On a carton gripper, a comb of fingers slides under one edge of the load. This part hangs the comb from the moving body of an air cylinder, and 200 are needed a year. The body's underside is 88 mm long and 120 wide. Measured from its front edge and middle, it has M8 threads, 14 mm deep, at 27 and 72 mm back and 25 mm to either side.

The comb is a 4 mm steel sheet that stands against this part's front, flush with the cylinder's. It has three 9 mm holes, 12.5 mm below the cylinder's underside, at the middle and 48 mm to either side. The fingers may carry 990 N, centred 70 mm ahead of that front. The part moves with them, so it should be light.

The block turns a downward load on the fingers into a pull on a few screws, so it needs depth for threads and little else. I saw it from 25 mm flat bar in 6061-T6, 88 x 120 mm to match the cylinder's underside, and drill it in a jig. No face needs milling.

Four 9 mm holes go right through for M8 screws from below. With 35 mm screws, 10 mm enters the cylinder.

The comb's three M8 threads are at mid-height of the front. The load's moment is 990 N x 0.07 m = 69 N m. The sheet tips about the block's lower edge, 12.5 mm below the screws, so they share 5.5 kN, or 1.8 kN each. In aluminium I make those threads 20 mm deep, two and a half diameters. They pass between the vertical holes without meeting them.

CAD program (CadQuery, mm):

```python
"""Finger block."""

import cadquery as cq

SIDES = (-1, 1)
PITCH = {4: 0.7, 5: 0.8, 6: 1, 8: 1.25, 10: 1.5, 12: 1.75, 16: 2, 20: 2.5}  # ISO 261 coarse
CLEAR = {4: 4.5, 5: 5.5, 6: 6.6, 8: 9, 10: 11, 12: 13.5, 16: 17.5, 20: 22}  # ISO 273 medium
FINGER_RAM_X = (-116, -28)
FINGER_RAM_HALF = 60
FINGER_RAM_HIGH = 54
FINGER_BLOCK_HIGH = 25
FINGER_SCREWS = [(x, s * 25) for x in (-55, -100) for s in SIDES]
COMB_SCREWS = [(y, -(FINGER_RAM_HIGH + FINGER_BLOCK_HIGH) / 2) for y in (-48, 0, 48)]


def tap(body, points, d, depth, pitch=None):
    """A blind thread; its drill goes two pitches further."""
    pitch = pitch or PITCH[d]
    return (
        body.pushPoints(points)
        .hole(d, depth)
        .pushPoints(points)
        .hole(round(d - pitch + 0.01, 1), depth + 2 * pitch)
    )


def make_finger_block():
    """Carries the comb under the cylinder's body.

    The origin lies on the cylinder's axis, 28 ahead of the block's front and 27 above its top; x points forward, z up.
    """
    top = -FINGER_RAM_HIGH / 2
    back, front = FINGER_RAM_X
    body = (
        cq.Workplane("XY", origin=(0, 0, top))
        .center((back + front) / 2, 0)
        .rect(front - back, 2 * FINGER_RAM_HALF)
        .extrude(-FINGER_BLOCK_HIGH)
        .copyWorkplane(cq.Workplane("XY", origin=(0, 0, top)))
        .pushPoints(FINGER_SCREWS)
        .hole(CLEAR[8])
        .copyWorkplane(cq.Workplane("YZ", origin=(front, 0, 0)))
    )
    return tap(body, COMB_SCREWS, 8, 20)


result = make_finger_block()
```
